Over the floating brush roller of a robot vacuum cleaner, a fixed bridge must carry the leads, stop the roller's upward travel and form the front of the dust container's bay. Positions are left, rearward and up from the robot's centre on the floor. In front, bosses end at height 40, at (17, −27.5), (−17, −27.5) and (−62, −26). The bay's side walls, 68.6 to either side, end at 66; the shell's deck is at 70.8. The roller housing has 23.9 mm radius round (8, 20) rearward and up. It pivots about (−32, 21), must stop after 7°, and can push up with 15 N. The container's front is at 40.5 rearward, its inlet 56 mm wide between heights 31 and 45. A 3.5 mm thick foam gasket, glued to the bridge round the opening, seals against it. The container's lid has an 18 mm wide tab at 41 to either side, between heights 63.8 and 65.8, that reaches forward to 33.2. A silicone bellows from the roller ends at the inlet and needs holding. A 24.4 mm motor hangs at (−38, −23) down to height 42. The roller's own motor, 27.7 mm in diameter, lies from 33 to 74 left, its axis at (−30, 54.6) rearward and up, and swings with the housing. 96,000 a year.

One ABS moulding does all three jobs. A 2.8 mm roof at height 52.3 clears the roller and slopes down in front to feet on the three bosses, where 2.2 mm screws hold it. A 5 mm peg under the roof ends at 48.8, where the housing arrives after 7°. The 15 N acts on a span of about 65 mm: a strip 50 mm wide sees 244 N·mm / 65 mm³ = 4 MPa.

At the rear, two ears lie on the bay's walls. A wall between them rises to 0.1 mm below the deck, which holds the hood down when the roller pushes up, so no rear screws are needed. Two 20 mm notches in it, down to height 63, let the lid's tabs through.

Below the roof hangs a 2.2 mm frame with the 56 × 14 mm window, braced by a gusset at each side. Six slots round the window take tongues on the bellows, which are pressed in without glue. The gasket covers the slots, and the container squeezes it to 2.6 mm.

Pegs on the roof guide the leads, and a 28 mm round cut-out clears the hanging motor. The left front corner is cut away for the roller's motor. One slide forms window and slots.

The part in CadQuery (millimetres):

```python
"""Roller hood. Bridges the floating roller: it carries the leads, is the roller's upper stop and the front wall of the container's bay, and holds the bellows' rear end."""

import math
import cadquery as cq

DRAFT = 0.6  # degrees, on the moulded walls
SIDES = (1, -1)  # left, right
TURRET = (0, -61)
SMALL_CLEAR = 2.4
CROSS_Y = -21
CROSS_Z = 40
RIB_T = 2
HOOD = [(CROSS_Y - 2.6, CROSS_Z), (-15.8, CROSS_Z), (-6.5, 52.3), (39.5, 52.3)]  # y and z along the underside of the roller's hood
HOOD_X0, HOOD_X1, HOOD_SCREWS = -84, 72.5, [(17, -27.5), (-17, -27.5), (-62, -26)]
DECK_Z0 = 70.8
ROLLER_Y = 8
ROLLER_D = 40
ROLLER_Z = ROLLER_D / 2
HOUSING_R = 21.5
HOUSING_T = 2.4
FRAME_Y = -32
FRAME_Z = 21
FRAME_LIFT = 7
FRAME_STOP_X = -20
THROAT_X = 28
INLET_Z0 = 31
INLET_Z1 = 45
INLET_Y = 38
INLET_T = 2.2
INLET_RIM = 3.5
GROOVE_LAND = 0.9
GROOVE_W = 1
SLOT_WEB_XS = (-22, 0, 22)
SLOT_WEB = 2
BELT_SPAN = 54.2
BELT_WAY = 135
BIN_X = 68.5
BIN_Z1 = 63.8
BAY_X = BIN_X + 0.1
BAY_TOP = 66
LID_TABS = (-41, 41)
LID_TAB_W = 18


def polar(radius, angle, about=(0, 0)):
    return about[0] + radius * math.cos(math.radians(angle)), about[1] + radius * math.sin(math.radians(angle))


def lean(height):
    """How far a drafted wall leans over that height."""
    return height * math.tan(math.radians(DRAFT))


def drafted(x0, x1, y0, y1, z0, z1):
    """A block that has its full size at z0 and narrows toward z1."""
    plane = cq.Plane(origin=((x0 + x1) / 2, (y0 + y1) / 2, z0), xDir=(1, 0, 0), normal=(0, 0, z1 - z0))
    return cq.Workplane(plane).rect(abs(x1 - x0), abs(y1 - y0)).extrude(abs(z1 - z0), taper=DRAFT)


def peg(at, diameter, z0, z1):
    """A round boss or core that has its diameter at z0 and narrows toward z1."""
    height = abs(z1 - z0)
    cone = cq.Solid.makeCone(
        diameter / 2, diameter / 2 - lean(height), height, cq.Vector(at[0], at[1], z0), cq.Vector(0, 0, z1 - z0)
    )
    return cq.Workplane(obj=cone)


def across(points, x0=-200, x1=200):
    """A section of (y, z) points, drawn out from side to side."""
    return cq.Workplane("YZ", origin=(x0, 0, 0)).polyline(points).close().extrude(x1 - x0)


def inlet_outline(grow=0.0):
    """The inlet's outline, behind the hood's frame and facing forward."""
    sketch = (
        cq.Sketch()
        .rect(2 * THROAT_X + 2 * grow, INLET_Z1 - INLET_Z0 + 2 * grow)
        .vertices()
        .fillet(2 + grow)
    )
    return cq.Workplane("XZ", origin=(0, INLET_Y + 1, (INLET_Z0 + INLET_Z1) / 2)).placeSketch(sketch)


t, lift = 2.8, math.radians(FRAME_LIFT)
(y0, z0), (y1, _), (y2, z2), (y3, _) = HOOD
stop_z = FRAME_Z + (ROLLER_Y - FRAME_Y) * math.sin(lift) + (ROLLER_Z - FRAME_Z) * math.cos(lift) + HOUSING_R + HOUSING_T
motor = polar(BELT_SPAN, BELT_WAY, TURRET)

hood = across([*HOOD, (y3, z2 + t), (y2 - 1.4, z2 + t), (y1 - 1.9, z0 + 2), (y0, z0 + 2)], -90, 90)
hood = hood.intersect(drafted(HOOD_X0, HOOD_X1, -50, 50, z0, 60))

for x, y in HOOD_SCREWS:
    hood = hood.union(
        cq.Workplane(origin=(x, (y + y0 + 2) / 2, z0)).slot2D(y0 + 2 - y + 7.6, 7.6, 90).extrude(2)
    )

hood = hood.union(drafted(-BAY_X - 3, BAY_X + 3, y3 - t - 0.2, y3 - 0.05, z2 + 1, DECK_Z0 - 0.1))

# these lie on the bay's walls
hood = hood.union(
    cq.Workplane(origin=(0, y3 + 3, BAY_TOP))
    .pushPoints([(s * (BAY_X - 0.2), 0) for s in SIDES])
    .rect(5.6, 8)
    .extrude(t)
)

for x in (-20, 20):
    hood = hood.union(drafted(x - RIB_T / 2, x + RIB_T / 2, y2 + 1.5, y3 - 1.5, z2 + 1, z2 + t + 2))
hood = hood.union(peg((FRAME_STOP_X, ROLLER_Y), 5, z2, stop_z))

# guides for the leads
for s in SIDES:
    for x, y in ((45, 6), (62, 20)):
        for way in SIDES:
            hood = hood.union(peg((s * (x + way * 3.5), y - way * 3.5), 2.6, z2 + t, z2 + t + 7))

# the frame between bellows and container, and its gussets
half, low = THROAT_X + INLET_RIM + 4.5, INLET_Z0 - INLET_RIM - 1.5
hood = hood.union(drafted(-half, half, INLET_Y - INLET_T, INLET_Y, z2, low))
gusset = across([(INLET_Y - 1, z2), (INLET_Y - 9, z2), (INLET_Y - INLET_T - 1, low + 1), (INLET_Y - 1, low + 1)])
for s in SIDES:
    hood = hood.union(gusset.intersect(drafted(s * (half - 2.2), s * (half - 0.3), 0, 50, z2, low)))

hood = hood.cut(inlet_outline().extrude(INLET_T + 1.5, taper=DRAFT))

# Through the hood's frame, for the bellows' rear tongues. The gasket covers them.
webs = (
    cq.Workplane(origin=(0, INLET_Y, 0))
    .pushPoints([(x, 0) for x in SLOT_WEB_XS])
    .rect(SLOT_WEB, 20)
    .extrude(60)
)
inlet_slots = (
    inlet_outline(GROOVE_LAND + GROOVE_W)
    .extrude(INLET_T + 1.5)
    .cut(inlet_outline(GROOVE_LAND).extrude(INLET_T + 1.5))
    .cut(webs)
)
hood = hood.cut(inlet_slots)

# and room for the dust lid's tabs
for x in LID_TABS:
    hood = hood.cut(drafted(x - LID_TAB_W / 2 - 1, x + LID_TAB_W / 2 + 1, y3 - 5, y3 + 5, DECK_Z0, BIN_Z1 - 0.8))

# The room under the hood's two ears.
for s in SIDES:
    hood = hood.cut(drafted(s * (BAY_X - 3.4), s * (BAY_X + 3), y3 - 0.5, y3 + 7.4, z2 - 5, BAY_TOP))

hood = hood.cut(drafted(31, 90, -50, -14.5, 60, 35)).cut(peg(motor, 28, 60, 35))
hood = hood.cut(cq.Workplane(origin=(0, 0, 35)).pushPoints(HOOD_SCREWS).circle(SMALL_CLEAR / 2).extrude(10))

result = hood
```
